The propeller shaft of a small toy boat runs through a plastic pod. It carries a gear inside, and a pressed-on cap at each end.

Measured aft from the pod's nose face:
- Plain bearing seats of 1.65 mm bore at 0 to 1.0 mm and 30.3 to 31.3 mm; tail face at 34.8 mm.
- Gear hub from 26.3 to 29.3 mm, bore 1.52 mm with ribs that leave 1.4 mm. It is pushed on from the aft end by a child and must stop at 26.3 mm.
- Caps begin 0.3 mm outside each end face. Their bores are 3.3 mm deep and 1.35 mm wide, with ribs that leave 1.2 mm; the shaft bottoms in them. A chamfer 0.2 mm deep widens each bore's mouth to 1.75 mm.
- Caps and gear must hold 30 N.
- 3,700 rpm at 0.13 mN m; 2 N on a blade, 28 mm off the axis.
- Splashes of fresh water. 200,000 a year.

Bending decides the material. The blade load makes 2 × 28 = 56 N mm, and the weakest section is the 1.3 mm end inside the aft cap: 56/0.216 = 260 MPa. Drawn C45 wire carries that at under two thirds of its yield.

The body is 1.5 mm, which leaves 0.15 mm of play in the seats. The cap bores set the total length at 42 mm. Both ends are reduced to 1.3 mm, so they also pass the gear's ribs freely. A collar, 2.2 mm across and 0.5 mm long, stops the gear at 26.3 mm without any measuring by the child.

At this volume I head the shaft from wire: one blow reduces and points both ends, the next upsets the collar. Turning would cut most of a 2.2 mm bar away for one small collar. Knurls rolled under gear and caps give their ribs a hold, and nickel plating keeps off rust.

The part in CadQuery (millimetres):

```python
"""Shaft. Drawn steel wire with a collar, knurled under the gear and both caps. 2 N on a blade's tip stress it to 260 MPa, under two thirds of its yield.

The knurls are not modelled. z runs aft from the shaft's fore end, which lies 3.6 mm ahead of the pod's nose face.
The pod's stations and GEAR_X count aft from a point 17.8 mm behind that face.
"""

import cadquery as cq

POD_LINES = [  # station, half width, height of the back, depth of the belly
    (-17.8, 3.8, 4.1, 3.7),
    (-14, 5.8, 6.6, 5.2),
    (-10, 7.5, 8.8, 6.2),
    (-5, 9.2, 10.7, 7),
    (0, 10, 11.7, 7.4),
    (5, 10.2, 12, 7.4),
    (10, 9.5, 11, 6.9),
    (14, 7.6, 8.7, 5.8),
    (17, 5.3, 6, 4.6),
]
POD_NOSE, POD_TAIL = POD_LINES[0][0], POD_LINES[-1][0]
GEAR_T = 1.4
GEAR_X = 9.3
GEAR_HUB_L = 3
SHAFT_D, SHAFT_L, SHAFT_CHAMFER = 1.5, 42, 0.15
SHAFT_END_D, SHAFT_STEP = 1.3, 0.2  # over the knurls of both ends, which the gear's bore passes freely
COLLAR_D, COLLAR_L = 2.2, 0.5  # the gear is pressed up to it
END_FLOAT = 0.3  # at each cap
SHAFT_X = (POD_NOSE + POD_TAIL - SHAFT_L) / 2
CAP_BORE_L = POD_NOSE - END_FLOAT - SHAFT_X  # the shaft bottoms in both caps
COLLAR_Z = GEAR_X + (GEAR_T - GEAR_HUB_L) / 2 - SHAFT_X  # the collar's after face, from the shaft's fore end


def shaft_profile():
    """Radius and height of the shaft's corners, from its fore end."""
    end, body = SHAFT_END_D / 2, SHAFT_D / 2
    fore = [(0, 0), (end - SHAFT_CHAMFER, 0), (end, SHAFT_CHAMFER), (end, CAP_BORE_L - SHAFT_STEP), (body, CAP_BORE_L)]
    collar = [(body, COLLAR_Z - COLLAR_L), (COLLAR_D / 2, COLLAR_Z - COLLAR_L), (COLLAR_D / 2, COLLAR_Z), (body, COLLAR_Z)]
    return [*fore, *collar, *[(r, SHAFT_L - z) for r, z in reversed(fore)]]


shaft = cq.Workplane("XZ").polyline(shaft_profile()).close().revolve(360, (0, 0), (0, 1))

result = shaft
```
